The motor of a sail servo stands so close to one gear axis that a fixed bridge rises round that axis. This wheel must turn over the bridge. Heights are from the underside of its teeth.
1. Driving pinion: brass, 11 teeth, module 0.3, 20°, shift +0.4, centres 9.8 mm, teeth from −0.5 to 2.2 mm. Reduction 54:11.
2. It turns with a steel pinion on its own axis: 10 teeth, module 0.4, shift +0.4, turned down to 4.6 mm between heights 3.9 and 5.9, entering from above.
3. The bridge fills a radius of 4.6 mm up to height 1.0, and 2.2 mm up to height 3.8.
4. The case and other gears limit the radius to 9 mm between −0.5 and 2.3, and to 6.6 mm from there up to 6.9.
5. Stall torque 95 mN m, in grease. Build rate 20,000 a year.

A flat disc would run into the bridge, so the wheel becomes a bell: teeth at the rim's foot, and the pinion held in a crown above the bridge.

The bore is 10 mm and clears the bridge by at least 0.4. It is 3.9 deep, 0.1 above the bridge's top. With an outside of 12 mm the wall is 1 mm and stays inside the 6.6 mm radius. The crown is 2 mm thick, the full length of the pinion's stub.

The tooth load is 95/8.1 = 12 N on a face of 1.8 mm, or about 500 MPa on the flanks, which brass only just bears. It turns quickly from bar, from both ends.

The crown is broached with a toothed hole, 0.03 mm tight over the stub's tips and free on its flanks, with a countersunk mouth on top. The teeth are hobbed with the wheel held on that hole, so they run true to the pinion. A shift of −0.25 fits the 9.8 mm centres.

CAD program (build123d, mm):

```python
"""Second wheel. A bell that covers the bridge."""

import math
from collections import namedtuple
from build123d import *

LEAD_IN = 0.3
Gear = namedtuple("Gear", "module teeth shift thinned depth", defaults=(0.02, 2.25))
WHEEL_2 = Gear(0.3, 54, -0.25)
PINION_2 = Gear(0.4, 10, 0.4)
PRESSURE_ANGLE = 20
PRESS, FLANK_PLAY = 0.03, 0.02  # a toothed fit is tight over its tips and free on its flanks
WHEEL_2_FACE = 1.8
BELL_D = 12
BELL_H = 5.9
BELL_BORE = 10
BELL_DEPTH = 3.9
Stub = namedtuple("Stub", "d pilot length")  # a pinion's end, turned down, and the hole that its wheel is broached from
STUB_2 = Stub(4.6, 3.45, BELL_H - BELL_DEPTH)
SOCKET_LEAD_IN = 0.35
ON_FLOOR = (Align.CENTER, Align.CENTER, Align.MIN)
HANGING = (Align.CENTER, Align.CENTER, Align.MAX)


def level(z):
    return Plane.XY.offset(z)


def polar(radius, angle):
    return radius * math.cos(math.radians(angle)), radius * math.sin(math.radians(angle))


def rims(part, z, radius):
    """The round edges of that radius at that height."""
    return [e for e in part.edges().filter_by(GeomType.CIRCLE) if abs(e.radius - radius) < 0.01 and abs(e.arc_center.Z - z) < 0.01]


def tip_d(gear):
    return gear.module * (gear.teeth + 2 + 2 * gear.shift)


def root_d(gear):
    return tip_d(gear) - 2 * gear.depth * gear.module


def half_tooth(gear, radius):
    """Half the angle that a tooth takes at that radius."""
    pitch_r, pressure = gear.module * gear.teeth / 2, math.radians(PRESSURE_ANGLE)
    thickness = gear.module * (math.pi / 2 + 2 * gear.shift * math.tan(pressure)) - gear.thinned
    roll = math.acos(min(1, pitch_r * math.cos(pressure) / radius))
    return math.degrees(thickness / (2 * pitch_r) + math.tan(pressure) - pressure - math.tan(roll) + roll)


def tooth_flank(gear):
    """One flank from root to tip as (radius, angle): three points on the root's fillet, then the involute."""
    root, tip, m = root_d(gear) / 2, tip_d(gear) / 2, gear.module
    start = max(m * gear.teeth / 2 * math.cos(math.radians(PRESSURE_ANGLE)), root + 0.4 * m)
    involute = [(r, half_tooth(gear, r)) for r in (start + (tip - start) * f for f in (0, 0.1, 0.3, 0.6, 1))]
    return [(root + up * m, involute[0][1] + math.degrees(out * m / root)) for up, out in ((0, 0.3), (0.14, 0.09))] + involute


def toothed(gear):
    """A spur gear's outline, with a tooth on +x."""
    flank, step = tooth_flank(gear), 360 / gear.teeth
    (root, foot), (tip, crest) = flank[0], flank[-1]
    with BuildSketch() as outline:
        with BuildLine():
            for at in (step * k for k in range(gear.teeth)):
                for side in (-1, 1):
                    points = [polar(r, at + side * a) for r, a in flank]
                    ThreePointArc(points[:3])
                    Spline(points[2:])
                ThreePointArc(polar(tip, at - crest), polar(tip, at), polar(tip, at + crest))
                ThreePointArc(polar(root, at + foot), polar(root, at + step / 2), polar(root, at + step - foot))
        make_face()
    return outline.sketch


def socket_corners(pinion, stub):
    """The toothed hole for a pinion's stub: the flanks enter freely and clock it, then the tips grip."""
    wider = pinion._replace(thinned=pinion.thinned - FLANK_PLAY)
    _, (_, fillet_angle), (start, _), *_ = tooth_flank(wider)
    tip = (stub.d - PRESS) / 2
    flank = [(stub.pilot / 2, fillet_angle)] + [(r, half_tooth(wider, r)) for r in (start + (tip - start) * f for f in (0, 0.3, 0.6, 1))]
    tooth = [(r, -a) for r, a in flank] + flank[::-1]
    return [polar(r, 360 * k / pinion.teeth + a) for k in range(pinion.teeth) for r, a in tooth]


def socket(pinion, stub):
    """The toothed hole of a wheel, which hangs under its countersunk mouth at z = 0."""
    with BuildPart() as hole:
        with BuildSketch():
            Polygon(*socket_corners(pinion, stub), align=None)
        extrude(amount=-stub.length)
        Cone(0, socket_mouth(stub) / 2, socket_mouth(stub) / 2, align=HANGING)
    return hole.part


def socket_mouth(stub):
    return stub.pilot + 2 * SOCKET_LEAD_IN


with BuildPart() as wheel:
    extrude(toothed(WHEEL_2), amount=WHEEL_2_FACE)
    Cylinder(BELL_D / 2, BELL_H, align=ON_FLOOR)
    chamfer(rims(wheel, BELL_H, BELL_D / 2), LEAD_IN)
    Cylinder(BELL_BORE / 2, BELL_DEPTH, align=ON_FLOOR, mode=Mode.SUBTRACT)
    with Locations(level(BELL_H)):
        add(socket(PINION_2, STUB_2), mode=Mode.SUBTRACT)

result = wheel.part
```
